The control panel of a tape winding machine needs a facing that hides the holes in its wall and leaves the display and keys free. It lies in a recess 44 x 74 mm and 1 mm deep, with 3.5 mm corners.

From the recess's middle, the display is centred 16.5 mm up. It measures 30.5 x 16 mm, in a wall window of 32.5 x 18 with 2.2 mm corners, and its front lies 0.5 mm above the recess's floor. Four keys, 8 mm square with 2 mm corners, stand 13.25 mm to either side, 2 mm up and 20 mm down, in 9 mm square holes with 2.2 mm corners. They rise 0.9 mm above the floor and move in by 0.25 mm. Four M3 holes, 18 mm to either side, 26.5 mm up and 30.5 mm down, open in the floor and must be covered.

Hands sticky with tape glue rub over the panel for a full shift a day. We need 200 a year.

A flat film does this job. It is PC, 0.5 mm thick, cut by laser and glued into the recess. Its front is then flush with the display and 0.5 mm below the wall around it, so a passing hand does not catch its edge and peel it.

The outline is 43 x 73 mm with 3 mm corners, 0.5 mm clear all round. The display's window is 31.5 x 17 mm: 0.5 mm clear of the display, and 0.5 mm inside the wall's window on every side, so it hides that edge. Its corners are rounded to 1 mm. Square ones would reach 1.7 x √2 = 2.4 mm from the centre of the wall's 2.2 mm corners, and 0.2 mm of the wall would show. The rounded ones reach 0.7 x √2 + 1 = 2.0 mm, so they cover the wall, and they still clear the display's corners by 0.3 mm.

The key openings are 9 mm square with 2.5 mm corners, which leaves 0.5 mm round each key. The keys stand 0.4 mm above the film, and 0.15 mm when pressed. Only 1.5 mm of film remains between the display's window and the upper keys, so it has to be a tough one. Over the four M3 holes the film is left whole.

CAD program (CadQuery, mm):

```python
"""Overlay."""

import cadquery as cq


def grid(dx, dy, about=(0, 0)):
    return [(about[0] + i * dx / 2, about[1] + j * dy / 2) for i in (-1, 1) for j in (-1, 1)]


OVERLAY_W, OVERLAY_H, OVERLAY_T, OVERLAY_R, OVERLAY_GAP = 43, 73, 0.5, 3, 0.5
DISPLAY_W = 30.5
DISPLAY_H = 16
DISPLAY_WINDOW_R = 1  # covers the rounded corners of the wall's window
DISPLAY_AT = (0, 16.5)
KEY_W = 8
KEY_R = 2
KEYS = grid(26.5, 22, (0, -9))

display = (
    cq.Workplane("XY")
    .center(*DISPLAY_AT)
    .rect(DISPLAY_W + 2 * OVERLAY_GAP, DISPLAY_H + 2 * OVERLAY_GAP)
    .extrude(OVERLAY_T)
    .edges("|Z")
    .fillet(DISPLAY_WINDOW_R)
)

keys = (
    cq.Workplane("XY")
    .pushPoints(KEYS)
    .rect(KEY_W + 2 * OVERLAY_GAP, KEY_W + 2 * OVERLAY_GAP)
    .extrude(OVERLAY_T)
    .edges("|Z")
    .fillet(KEY_R + OVERLAY_GAP)
)

overlay = (
    cq.Workplane("XY")
    .rect(OVERLAY_W, OVERLAY_H)
    .extrude(OVERLAY_T)
    .edges("|Z")
    .fillet(OVERLAY_R)
    .cut(display)
    .cut(keys)
)

result = overlay
```
